- Lower of two plates, 20 mm apart, that join the four folding arms of a 2.5 kg camera quadcopter. Datum: plate centre.
- Arm pivot bolts at (±60, ±60), each with a 6.04 mm seat to be pressed in.
- Each arm has a lock pin 18 mm from its pivot: 5.46 mm barrel, 2.5 mm stem, 5 mm end pad. It locks at (±47.3, ±47.3) open and (±60, ±42) folded. Between them only the stem stays in the plate.
- M3 screws: posts between the plates at (±38.3, ±55.1) and (±71.8, ±41.2), payload dampers at (±60, ±31), circuit board at (±40, ±22).
- Loads: 73 N up at 324 mm from one pivot, in a landing on one foot; 204 N sideways on a lock pin; 24 N down over the four dampers.
- Outdoor use; low mass matters. 100 a year.

The two plates resist an arm's bending as a pair: 73 x 324 / 22 mm between their middles is 1,075 N in the plane of each, or roughly 100 MPa behind a pressed bolt. A flat 2 mm sheet of 7075 carries that easily and gives the pressed bolts and lock pins a hard edge. A pin at 204 N bears on about 1.5 mm of depth, or 25 MPa where the hole's edge is whole. Toward the slot only 5.46 - 3.1 = 2.36 mm of its width bears, which makes 58 MPa, and the sheet carries that too.

The outline is laser cut, 154 by 138 mm, and reaches out only to pivots and posts. Five windows take out weight. They leave 13 mm bands across the plate, where the board's screws sit, and 10 mm at the waist.

The pivot holes are reamed to 6 mm for the press fit and the eight lock holes to 5.5 mm, since play there is multiplied at the rotor. A curved slot 3.1 mm wide joins each pair of lock holes. It passes the stem but not the barrel or the pad.

The model, in FreeCAD:

```python
"""Lower plate."""

import FreeCAD as App
import Part
from FreeCAD import Vector

PIVOT = 60  # fold axes, from both centre planes
FOLD = 45
ARM_WAYS = {"front left": 315, "rear left": 45, "rear right": 135, "front right": 225}
FOLD_WAYS = (-1, 1, -1, 1)
M3_CLEAR = 3.4
PLATE_T = 2
PLATE_CORNER = [(44, 60), (54, 69), (66, 69), (77, 44), (77, 36), (54, 10)]
PLATE_ROUND = 6
LOWER_WINDOWS = [(0, 41, 50, 24), (0, -41, 50, 24), (29, 0, 30, 32), (-29, 0, 30, 32), (0, 0, 16, 32)]  # x, y, width, length
WINDOW_ROUND = 4
SPACER_D = 6
BOLT_SEAT_D = 6
ROOT_W = 17
STOP_U, STOP_OVER = 19, 1  # two posts meet the sides of the arm's inner end here, a degree past open and past folded, so the lock pin always finds its hole
LATCH_U = 18
LATCH_D = 5.5
LATCH_SLOT = 3.1
POWER_HOLES = (80, 44)
DAMPER_AT = (60, 31)

Z = Vector(0, 0, 1)


def four(x, y):
    return [Vector(x, -y, 0), Vector(x, y, 0), Vector(-x, y, 0), Vector(-x, -y, 0)]


def grid(size):
    return four(size[0] / 2, size[1] / 2)


def symmetric(corner):
    """A closed outline, anticlockwise, from its corners in the first quadrant."""
    upper = corner[::-1] + [(-x, y) for x, y in corner]
    return upper + [(-x, -y) for x, y in upper]


def on_arm(arm, turn, u, v=0):
    """A point of an arm that is turned about its fold axis."""
    return (arm * App.Placement(Vector(0, 0, 0), App.Rotation(Z, turn))).multVec(Vector(u, v, 0))


def latch_arc(arm, way, u):
    """Start, middle and end of the arc from open to folded."""
    return [on_arm(arm, way * FOLD * k / 2, -u) for k in range(3)]


ARMS = [App.Placement(place, App.Rotation(Z, way)) for place, way in zip(four(PIVOT, PIVOT), ARM_WAYS.values())]
STOP_V = (ROOT_W + SPACER_D) / 2
OPEN_STOPS = [on_arm(arm, -way * STOP_OVER, -STOP_U, way * STOP_V) for arm, way in zip(ARMS, FOLD_WAYS)]
FOLD_STOPS = [on_arm(arm, way * (FOLD + STOP_OVER), -STOP_U, -way * STOP_V) for arm, way in zip(ARMS, FOLD_WAYS)]
LATCH_ARCS = [latch_arc(arm, way, LATCH_U) for arm, way in zip(ARMS, FOLD_WAYS)]
LATCH_HOLES = [end for arc in LATCH_ARCS for end in arc[::2]]  # open and folded


def round_upright(shape, radius):
    return shape.makeFillet(radius, [e for e in shape.Edges if e.BoundBox.ZLength > PLATE_T / 2])


def plate_outline(corner):
    points = [Vector(x, y, 0) for x, y in symmetric(corner)]
    face = Part.Face(Part.makePolygon(points + points[:1]))
    return round_upright(face.extrude(Z * PLATE_T), PLATE_ROUND)


def window(x, y, width, length):
    box = Part.makeBox(width, length, PLATE_T, Vector(x - width / 2, y - length / 2, 0))
    return round_upright(box, WINDOW_ROUND)


def latch_way(arm, way):
    """The slot between the two latch holes of an arm; its ends lie inside the holes."""
    outer = latch_arc(arm, way, LATCH_U + LATCH_SLOT / 2)
    inner = latch_arc(arm, way, LATCH_U - LATCH_SLOT / 2)
    wire = Part.Wire([
        Part.Arc(*outer).toShape(),
        Part.LineSegment(outer[2], inner[2]).toShape(),
        Part.Arc(*inner[::-1]).toShape(),
        Part.LineSegment(inner[0], outer[0]).toShape(),
    ])
    return Part.Face(wire).extrude(Z * PLATE_T)


LOWER_HOLES = {M3_CLEAR: OPEN_STOPS + FOLD_STOPS + four(*DAMPER_AT) + grid(POWER_HOLES), BOLT_SEAT_D: four(PIVOT, PIVOT), LATCH_D: LATCH_HOLES}

plate = plate_outline(PLATE_CORNER)
for opening in LOWER_WINDOWS:
    plate = plate.cut(window(*opening))
for arm, way in zip(ARMS, FOLD_WAYS):  # the way of a latch's stem
    plate = plate.cut(latch_way(arm, way))
for d, places in LOWER_HOLES.items():
    for place in places:
        plate = plate.cut(Part.makeCylinder(d / 2, PLATE_T, place))

result = plate.removeSplitter()
Part.show(result)
```
